An air cylinder drives a pad carrier that runs on its own guide rods. The two axes can be 0.2 mm apart, and this part joins them without forcing either.

Measured from the carrier's back face:
- The carrier has a 12 mm seat, 3 mm deep, with a hole countersunk from the far side for an M6 screw.
- On the piston rod sits a stud, 12 mm in diameter and 30 mm long. Its outer end stands 43.5 mm from the carrier, and it has a 5.5 mm cross hole 23 mm from that end.
- Push 121 N, pull 104 N, once a second.
- At home the free end dips 4 mm into a 30 mm opening.

Quantity: 200 a year. It works in the open, in a packing hall.

The stud should push on a face and float sideways, so the sleeve is a cup. Its bore is 12.5 mm and 30 mm deep, which gives the stud 0.25 mm all round. The push goes through the bore's floor. A 5 mm spring pin through the wall takes only the pull. Under pull the stud floats along the pin, but not freely across it: its round hole has 0.25 mm of play, so with the axes 0.2 mm apart that way it meets the pin 53° off the line of pull, and 104 N forces the axes sideways with up to 139 N. So the stud's designer is asked to make this hole a slot, 6 mm wide along the stud and 7 mm long across it; on its flat side the pin can slide, which leaves only friction, about 20 N. Beyond the slot 4 mm of the stud remains to take the pull, and between push and pull the stud shifts 0.5 mm lengthwise. The sleeve and its pin suit the slot as they are, but must not go into use with the round hole.

It is turned from 303 bar, which needs no coating in the open. The outside is 20 mm, so it enters the 30 mm opening freely, and a standard 20 mm pin ends flush. The wall is 3.75 mm; at the pin hole the pull gives less than 1 MPa.

At the carrier end an 11.97 mm pilot, 2.5 mm long, centres the sleeve and leaves the shoulder to bear. An M6 thread, 12 mm deep, takes the screw.

CAD program (build123d, mm):

```python
"""Coupling sleeve. Origin at the shoulder that bears on the carrier."""

from build123d import *

PITCH = {3: 0.5, 4: 0.7, 5: 0.8, 6: 1.0}
RUN_OUT = 3  # pitches of tap drill under a blind thread
LEAD = 0.5
SPIGOT_PLAY, SPIGOT_SHORT = 0.03, 0.5  # of every spigot in its seat
SLEEVE_D, SLEEVE_L = 20, 43.5
SLEEVE_BORE = 12.5
SLEEVE_DEEP = 30
SLEEVE_PILOT, SLEEVE_THREAD = 12, 12
PIN_D = 5
PIN_AT = 23
SEAT_DEEP = 3
UP = (Align.CENTER, Align.CENTER, Align.MIN)
DOWN = (Align.CENTER, Align.CENTER, Align.MAX)
TO_FLOOR = (180, 0, 0)
TO_FRONT = (90, 0, 0)


def hole(d, depth, lead=0):
    Cylinder(d / 2, depth, align=DOWN, mode=Mode.SUBTRACT)
    if lead:
        countersink(d, d + 2 * lead)


def countersink(d, mouth):
    Cone(d / 2, mouth / 2, (mouth - d) / 2, align=DOWN, mode=Mode.SUBTRACT)


def tap_drill(m):
    return round(m - PITCH[m], 2)


def drill_depth(m, thread):
    return thread + RUN_OUT * PITCH[m]


def tapped(m, thread, drilled=None):
    hole(m, thread)
    hole(tap_drill(m), drilled or drill_depth(m, thread))


def on(turn, *points):
    """Locations at the points, on a face that looks the way of turn."""
    return Locations(*[Location(point, turn) for point in points])


pilot = SEAT_DEEP - SPIGOT_SHORT
with BuildPart() as sleeve:
    Cylinder(SLEEVE_D / 2, SLEEVE_L, align=UP)
    Cylinder((SLEEVE_PILOT - SPIGOT_PLAY) / 2, pilot, align=DOWN)
    rims = sleeve.edges().filter_by(GeomType.CIRCLE).group_by(Axis.Z)
    chamfer(rims[0] + rims[-1], LEAD)
    with Locations((0, 0, SLEEVE_L)):
        hole(SLEEVE_BORE, SLEEVE_DEEP, LEAD)
    with on(TO_FLOOR, (0, 0, -pilot)):
        tapped(6, SLEEVE_THREAD, pilot + SLEEVE_L - SLEEVE_DEEP)
    with on(TO_FRONT, (0, 0, SLEEVE_L - PIN_AT)):
        Hole(PIN_D / 2)

result = sleeve.part
```
